This is the handle of a 275 A battery switch. It turns a rotor, and is pulled out to keep the switch off. Heights are from the rotor's hub face, in mm.

1. The hub face carries the handle. A round tower, radius 6.4 and 13 high, rises from it inside a neck of 8.55 bore radius.
2. The neck has slots 5.3 and 3.3 wide, at −10° and 170°, from height 3.9 to its top at 10.7.
3. Above the neck is a fixed lip of 8.8 bore radius, from 10.7 to 13, with gaps out to radius 10.55 at one angle only. It must hold the handle at all others. The fixed turret that carries the lip stands inside the handle, within 14.5 radius up to height 4.9 and within 13 up to 10.7, from where it tapers to 11.5 at its top at 13; round it the fixed housing reaches height 0.4.
4. A panel with a 52.4 hole may reach height 5. The handle passes through it and must end below 38.
5. Fingers apply up to 5 N·m. It must be seen as the emergency control and show its position.

Red PA6-GF30, injection moulded, gives the colour and the strength in one piece. The skirt is 44 mm across, which leaves 4.2 mm all round in the panel hole. Two finger hollows about 15 mm deep leave a bar to grip.

A round stem fits between tower and neck with 0.15 mm of play and stands on the hub face. Two lugs on it, 5 and 3 mm wide, reach 10.4 mm radius. They drive the slots and sit 0.4 mm under the lip. Their unequal widths allow one way in. At 5 N·m each takes about 263 N on roughly 10 mm², or 26 MPa.

The lugs' upper faces would be undercut in a straight pull. Two windows through the top let mould steel reach them, and a label in a 0.3 mm recess covers the holes. A triangle engraved 0.4 mm deeper is the pointer. Walls are 2.3 mm, with the inside cored out.

The model, in build123d:

```python
"""Knob; z = 0 is the skirt's lower edge, 2 mm above the rotor's hub face.

Names in _Z are heights over the switch's mounting face, where the hub face lies at 47.
"""

from math import radians, tan
from build123d import *

WALL = 2.3
DRAFT = 0.5
PLAY = 0.15
BREAK = 0.3
LIP_Z = 57.7
GLAND_Z = 49.6
GLAND_W = 2.6
TOWER_R = 6.4
KNOB_Z, KNOB_H, KNOB_R, SHOULDER_R, BEVEL, SOFT_R = 49, 25, 22, 20.9, 3, 1
GRIP = [  # one flank: x, half width at the shoulder, stretch of its section where it runs aslant
    (-24, 6.3, 1), (-20, 6.4, 1), (-16, 6.7, 1), (-12, 7.7, 1.1), (-8, 10.1, 1.2), (-4, 12.4, 1.15), (0, 13.3, 1.05),
    (4, 13.4, 1.05), (8, 12.9, 1.05), (12, 11.6, 1.1), (16, 9.6, 1.2), (20, 6.8, 1.3), (24, 3.2, 1.4)]
HOLLOW = [(0, 0), (0.5, 5), (1.7, 9.3), (3.8, 12.5), (7, 15), (11, 16.3), (18, 17.2)]  # out and down from the shoulder
LABEL_R, LABEL_INSET, LABEL_DEPTH, ENGRAVING = 16.7, 1.5, 0.3, 0.4
POINTER_AT = (-12.7, 1.5)
POINTER_R = 2.2
STEM_R, LUG_R, LUG_H, CORE_DROP = 8.4, 10.4, 6, 1.5
LUGS = [(-10, 5), (170, 3)]  # angle and width: unequal, so that they enter lip and rotor one way only
LUG_PLAY = 0.4
LEAN = tan(radians(DRAFT))
HUB_Z = GLAND_Z - GLAND_W
LUG_TOP = LIP_Z - LUG_PLAY - KNOB_Z


def level(z):
    return Plane.XY.offset(z)


def lugs(radius, gap):
    """The knob's two lugs out to a radius, with a gap on each side"""
    with BuildSketch() as outline:
        for angle, width in LUGS:
            Rectangle(2 * radius, width + 2 * gap, rotation=angle, align=(Align.MIN, Align.CENTER))
        Circle(radius, mode=Mode.INTERSECT)
        Circle(STEM_R - PLAY, mode=Mode.SUBTRACT)
    return outline.sketch


def knob_block(inset, drop):
    """The knob's outer form, or with an inset the room inside it."""
    shoulder = KNOB_H - BEVEL - drop
    with BuildPart() as hollow:  # finger hollow and bevel of one flank
        for x, half, stretch in GRIP:
            with BuildSketch(Plane.YZ.offset(x)):
                with BuildLine():
                    flank = Spline(*[(-half - (out - inset) * stretch, shoulder - down) for out, down in HOLLOW])
                    crest = (-half + (BEVEL + 1 + inset) * stretch, shoulder + BEVEL + 1)
                    Polyline(flank @ 0, crest, ((flank @ 1).X, crest[1]), flank @ 1)
                make_face()
        loft()
    with BuildPart() as block:
        with BuildSketch(Plane.XZ):
            rise = KNOB_H - inset - shoulder
            Polygon((0, 0), (KNOB_R - inset, 0), (SHOULDER_R - inset, shoulder),
                    (SHOULDER_R - inset - rise, KNOB_H - inset), (0, KNOB_H - inset), align=None)
        revolve()
        for angle in (0, 180):
            add(hollow.part, rotation=(0, 0, angle), mode=Mode.SUBTRACT)
    return block.part


def label_outline(grow):
    """The top of the grip, less its rim."""
    flank = [(x, (BEVEL + LABEL_INSET - grow) * stretch - half) for x, half, stretch in GRIP[1:-1]]
    with BuildSketch() as outline:
        with BuildLine():
            near, far = Spline(*flank), Spline(*[(-x, -y) for x, y in flank])
            Line(near @ 1, far @ 0)
            Line(far @ 1, near @ 0)
        make_face()
        Circle(LABEL_R + grow, mode=Mode.INTERSECT)
    return outline.sketch


def lug_windows():
    """Room for the steel that forms the lugs' tops; the label covers it"""
    with BuildPart() as windows:
        with BuildSketch(level(LUG_TOP)):
            add(lugs(LUG_R + PLAY, PLAY))
        extrude(amount=KNOB_H - LABEL_DEPTH - LUG_TOP, taper=-DRAFT)
    return windows.part


outside, inside, recess = knob_block(0, 0), knob_block(WALL, CORE_DROP), label_outline(2 * PLAY)
windows, foot = lug_windows(), HUB_Z - KNOB_Z
with BuildPart() as knob:
    add(outside)
    skirt = knob.faces().filter_by(GeomType.CONE).sort_by(SortBy.AREA)[-1]
    fillet(skirt.edges().filter_by(GeomType.BSPLINE), SOFT_R)
    add(inside, mode=Mode.SUBTRACT)
    with BuildSketch(Plane.XZ) as stem:  # round stem, which steadies the knob on the rotor's tower
        top, lean = KNOB_H - WALL / 2, LEAN * (KNOB_H - foot)
        Polygon((TOWER_R + PLAY, foot), (STEM_R, foot), (STEM_R + 2 * lean, top), (TOWER_R + PLAY - lean, top), align=None)
        chamfer(stem.vertices().group_by(Axis.Y)[0], BREAK)
    revolve()
    with BuildSketch(level(LUG_TOP)):  # bayonet lugs, which also drive the rotor
        add(lugs(LUG_R, 0))
    extrude(amount=-LUG_H, taper=DRAFT)
    add(windows, mode=Mode.SUBTRACT)
    with BuildSketch(level(KNOB_H)):
        add(recess)
    extrude(amount=-LABEL_DEPTH, mode=Mode.SUBTRACT)
    with BuildSketch(level(KNOB_H - LABEL_DEPTH)), Locations(POINTER_AT):  # engraved pointer
        RegularPolygon(POINTER_R, 3, rotation=180)
    extrude(amount=-ENGRAVING, mode=Mode.SUBTRACT)

result = knob.part
```
